A bench vise turns on its base about this one screw, which is fitted from below before the base goes on the bench.

- Base: 12 mm bore through a 7 mm deck. Under the deck, 8 mm above the bench, is a 20 mm round recess, cut 2 mm up into the roof of a 72 mm hollow.
- Vise foot: lies on the deck and has an M8 tapped hole on the same axis. The screw must be tight in the foot, yet leave it free to turn on the base.
- Above the hole, a sliding bar passes 10.5 mm over the foot's underside and must never be touched.
- Load: hammering at the back of the vise tips it and pulls the screw with up to 1.4 kN.
- It is out of sight, in a garage that may be damp.
- Quantity: 5,000 a year.

To be tight in the foot and loose in the base, the screw needs a shoulder that seats on the foot. It is 7.3 mm long in the 7 mm deck, giving 0.3 mm of end play, and 11.85 mm across in the 12 mm bore.

Stock shoulder screws are too long for this deck. At 5,000 a year a cold-headed blank in C10C with a rolled thread is sensible, zinc plated against damp.

The threaded end stops 9.5 mm above the shoulder, 1 mm short of the bar. A 6.2 mm relief, one pitch long, lets the shoulder seat fully. There, 1.4 kN over 30 mm² is only 46 MPa.

The head is 18 mm across and 5 mm thick, so it stays 2.7 mm off the bench. A 2 mm screwdriver slot, 2.5 mm deep, drives it from below. Turning the vise rubs on the screw and hammering shakes it, so thread-locking compound goes on the thread before the shoulder is driven tight.

The part in CadQuery (millimetres):

```python
"""Pivot screw. Along +z from the underside of its head."""

import cadquery as cq

BASE_H = 15
DECK_Z = 8
BOLT_D = 8
BOLT_PITCH = 1.25
PIVOT_BORE, PIVOT_PLAY, PIVOT_END_PLAY, PIVOT_THREAD_L = 12, 0.15, 0.3, 9.5
PIVOT_RELIEF_D, PIVOT_RELIEF_L = 6.2, BOLT_PITCH
PIVOT_HEAD_D = 18
PIVOT_HEAD_H = 5
PIVOT_SLOT_W = 2
PIVOT_SLOT_H = 2.5
PIVOT_HEAD_R = 2
PIVOT_SHOULDER = BASE_H - DECK_Z + PIVOT_END_PLAY

screw = (
    cq.Workplane("XY")
    .circle(PIVOT_HEAD_D / 2)
    .extrude(-PIVOT_HEAD_H)
    .faces("<Z")
    .edges()
    .fillet(PIVOT_HEAD_R)
    .faces(">Z")
    .workplane()
    .circle((PIVOT_BORE - PIVOT_PLAY) / 2)
    .extrude(PIVOT_SHOULDER)
    .faces(">Z")
    .workplane()
    .circle(PIVOT_RELIEF_D / 2)
    .extrude(PIVOT_RELIEF_L)
    .faces(">Z")
    .workplane()
    .circle(BOLT_D / 2)
    .extrude(PIVOT_THREAD_L - PIVOT_RELIEF_L)
)

slot = (
    cq.Workplane("XY", origin=(0, 0, -PIVOT_HEAD_H))
    .rect(2 * PIVOT_HEAD_D, PIVOT_SLOT_W)
    .extrude(PIVOT_SLOT_H)
)

result = screw.cut(slot)
```
